Behind the right headlight lens of a delivery robot, this part aims the light of four LEDs and holds lens and circuit board in the 3 mm plastic front shell, in rain and frost. Measured outward from the robot's centre plane and up from the lamp opening's lower edge, the opening runs from 156 to 214 mm at the bottom and from 184 to 221 at its top, 105 up, with its lower outer corner rounded to 16 mm and its upper inner one to 20, and a 2 mm lens fills it flush with the curved body; the shell borders it below and outboard, a sensor cover inboard and the opening lid above. The LEDs are 20 mm apart on a line through 194 out, 53 up, that leans outward by 8 degrees; their 30 x 80 board lies about 21 mm behind the body's surface, with 2.4 mm holes 14 inboard of the line, 20 above and below its middle, and warm resistors up to 2 mm high between them; 100 a year.

Four reflector cells, a curved front and a flange behind the shell would need a costly mould for 100 a year, so I print it in PA12 with the cells up. Gloss white paint makes the reflectors.

The front face follows the body 2.1 mm below its surface, which leaves 0.1 mm for adhesive under the 2 mm lens. The outline stays 0.5 mm inside the opening all round. A flange reaches 12 mm below the opening and past its outer edge, and is bonded behind the shell, so no screw shows.

Each cell starts as a 14 x 12 mm floor round a 7 mm hole for its LED and widens to its share of the opening, with 2 mm ribs between neighbours. A groove about 2 mm deep and 2.2 mm wide runs round the cells.

The board lies flat against the back on two 2.2 mm tapping screws in 1.7 mm pilot holes. The pocket between them is 2.5 mm deep, 0.5 mm more than the tallest resistors. At 2 mm they would touch its floor, and a little paint or print error there would hold the board off the back. Over 1 mm of wall is left to the cells.

The model, in build123d:

```python
"""Right lamp housing, built as the left one and mirrored to -x at the end.

The robot's centre plane is x = 0 and its front is -y; the lamp opening's lower edge lies at z = 455.
"""

import functools
import math
from build123d import *

SIDES = (1, -1)
WALL = 3  # shells and covers
PILOT = {2.2: 1.7, 2.9: 2.3, 3.5: 2.8, 4.2: 3.3}  # pilot holes for tapping screws
SKIN_ROWS = [(190, 209, -305, 316), (340, 232, -316, 316), (490, 240, -318, 313), (640, 234, -311, 302)]
FRONT_R, CORNER_R, REAR_CORNER_R, SIDE_BOW = 720, 45, 14, 3
WINDOW_Z = (455, 551)
WINDOW_HALF = (156, 182)
LAMP_TOP, LAMP_OUTER, LAMP_TOP_R, LAMP_FOOT_R, LAMP_BACK, LENS_T = 560, (214, 221), 20, 16, -270, 2
LAMP_GROOVE, LAMP_GROOVE_DEEP = (2.2, 4.4), 2  # round the reflector cells; its sides, from the lamp's edge
LED_PITCH, LED_LEAN, LED_CENTRE = 20, 8, (194, 508)
LED_AT = [(k - 1.5) * LED_PITCH for k in range(4)]
LAMP_PLUG = (-14, 0)
LAMP_SCREWS = [(LAMP_PLUG[0], s * LED_PITCH) for s in SIDES]
ADD, CUT, KEEP = Mode.ADD, Mode.SUBTRACT, Mode.INTERSECT
X, Y, Z = Vector(1, 0, 0), Vector(0, 1, 0), Vector(0, 0, 1)
FAR = 700


def pegs(spots, way, d, length, mode=ADD):
    """A cylinder from each spot along way."""
    add([Solid.make_cylinder(d / 2, length, Plane(spot, z_dir=way)) for spot in spots], mode=mode)


def holes(spots, way, d, depth):
    pegs(spots, way, d, depth, CUT)


def rectangle(x, y, r=0):
    return [(x[0], y[0], r), (x[1], y[0], r), (x[1], y[1], r), (x[0], y[1], r)]


def grown(corners, by):
    """The outline (u, v, radius) moved outward."""
    points, out = [Vector(*c[:2]) for c in corners], []
    turn = math.copysign(1, sum(a.cross(b).Z for a, b in zip(points, points[1:] + points[:1])))
    for k, corner in enumerate(corners):
        come, go = (points[k] - points[k - 1]).normalized(), (points[(k + 1) % len(points)] - points[k]).normalized()
        point = points[k] + (come + go).cross(Z) * (turn * by / (1 + come.dot(go)))
        radius = max(corner[2] + by * turn * math.copysign(1, come.cross(go).Z), 0.5) if corner[2:] and corner[2] else 0
        out.append((point.X, point.Y, radius))
    return out


def outline(corners, plane=Plane.XY):
    """A sketch through the corners (u, v) or (u, v, radius)."""
    with BuildSketch(plane) as sketch:
        with BuildLine():
            Polyline([c[:2] for c in corners], close=True)
        make_face()
        for u, v, radius in (c for c in corners if c[2:] and c[2]):
            fillet(sketch.vertices().sort_by_distance((u, v, 0))[0], radius)
    return sketch.sketch


def across(axis, at):
    """The sketch plane square to an axis: (y, z) across x, (x, z) across y, (x, y) across z."""
    return {"x": Plane.YZ.offset(at), "y": Plane.XZ.offset(-at), "z": Plane.XY.offset(at)}[axis]


def prism(corners, axis, span=(-FAR, FAR), mode=ADD, taper=0):
    """The outline extruded along an axis, from one end of span to the other."""
    way = {"x": X, "y": Y, "z": Z}[axis] * math.copysign(1, span[1] - span[0])
    face = outline(corners, across(axis, span[0])).face()
    if taper:
        end = outline(grown(corners, -abs(span[1] - span[0]) * math.tan(math.radians(taper))), across(axis, span[1])).face()
        return loft([face, end], ruled=True, mode=mode)
    return extrude(face, abs(span[1] - span[0]), way, mode=mode)


def plan(z, half, front, rear, inset):
    half, front, rear, bow = half - inset, front + inset, rear - inset, FRONT_R - inset
    edge = half - SIDE_BOW
    corner = front + bow - math.sqrt(bow**2 - edge**2)
    with BuildSketch(Plane.XY.offset(z)) as sketch:
        with BuildLine():
            ThreePointArc((-edge, corner), (0, front), (edge, corner))
            ThreePointArc((edge, corner), (half, 0), (edge, rear))
            Line((edge, rear), (-edge, rear))
            ThreePointArc((-edge, rear), (-half, 0), (-edge, corner))
        make_face()
        fillet(sketch.vertices().sort_by(Axis.Y)[:2], CORNER_R - inset)
        fillet(sketch.vertices().sort_by(Axis.Y)[-2:], REAR_CORNER_R - inset)
    return sketch.sketch


@functools.cache
def skin(inset=0):
    """The white body, or what lies inset below its surface."""
    with BuildPart() as body:
        loft([plan(*row, inset) for row in SKIN_ROWS])
    return body.part


LAMP_LEAN = (WINDOW_HALF[1] - WINDOW_HALF[0]) / (WINDOW_Z[1] - WINDOW_Z[0])
LAMP = [
    (WINDOW_HALF[0], WINDOW_Z[0]),
    (LAMP_OUTER[0], WINDOW_Z[0], LAMP_FOOT_R),
    (LAMP_OUTER[1], LAMP_TOP),
    (WINDOW_HALF[0] + LAMP_LEAN * (LAMP_TOP - WINDOW_Z[0]), LAMP_TOP, LAMP_TOP_R),
]
LAMP_PLACE = Location(Plane((LED_CENTRE[0], LAMP_BACK, LED_CENTRE[1]), x_dir=X, z_dir=-Y)) * Rot(0, 0, -LED_LEAN)


def lamp_cell(k):
    """The mouth of one of the four reflector cells, from the lowest up."""
    (x0, z0, _), (x1, _, _), (x2, z1, _), (x3, _, _) = grown(LAMP, -6)
    ribs = [z0 - 1, *(LED_CENTRE[1] + (j - 1) * LED_PITCH for j in range(3)), z1 + 1]
    low, high = ribs[k] + 1, ribs[k + 1] - 1
    inner, outer = (lambda z: x0 + (x3 - x0) * (z - z0) / (z1 - z0)), (lambda z: x1 + (x2 - x1) * (z - z0) / (z1 - z0))
    return [(inner(low), low, 2), (outer(low), low, 10 if k == 0 else 2), (outer(high), high, 2), (inner(high), high, 14 if k == 3 else 2)]


def make_lamp_housing():
    with BuildPart() as housing:
        prism(grown(LAMP, -0.5), "y", (-330, LAMP_BACK))
        add(skin(LENS_T + 0.1), mode=KEEP)
        with BuildPart():  # bonding flange behind the front shell
            prism([(WINDOW_HALF[0] + 2, WINDOW_Z[0] - 12), (LAMP_OUTER[0] + 8, WINDOW_Z[0] - 12, 20), (LAMP_OUTER[1] + 5, LAMP_TOP - 14), (LAMP_OUTER[0], LAMP_TOP - 14), (WINDOW_HALF[0] + 6, WINDOW_Z[0] + 6)], "y", (-330, LAMP_BACK))
            add(skin(WALL + 0.1), mode=KEEP)
        with BuildPart(mode=CUT):
            for inset, mode in zip(LAMP_GROOVE, (ADD, CUT)):
                prism(grown(LAMP, -inset), "y", (-330, LAMP_BACK - 1.5), mode)
            add(skin(LENS_T + LAMP_GROOVE_DEEP), mode=CUT)
        for k, v in enumerate(LED_AT):
            led = (LAMP_PLACE * Pos(0, v, 0)).position
            floor = outline(rectangle((led.X - 7, led.X + 7), (led.Z - 6, led.Z + 6), 3), across("y", LAMP_BACK - 3))
            loft([floor.face(), outline(lamp_cell(k), across("y", LAMP_BACK - 12)).face()], mode=CUT)
            prism(lamp_cell(k), "y", (LAMP_BACK - 12, -330), CUT)
            holes([led], -Y, 7, 4)
        with Locations(LAMP_PLACE * Pos(*LAMP_PLUG, 0)):  # room for the board's resistors, 2.5 deep: half the box lies behind the part
            Box(10, 26, 5, mode=CUT)
        holes([(LAMP_PLACE * Pos(*p, 0)).position for p in LAMP_SCREWS], -Y, PILOT[2.2], 6)
    return housing.part


lamp_housing = make_lamp_housing()
piece = lamp_housing

with BuildPart() as other:
    add(mirror(piece, Plane.YZ, mode=Mode.PRIVATE))

result = other.part
```
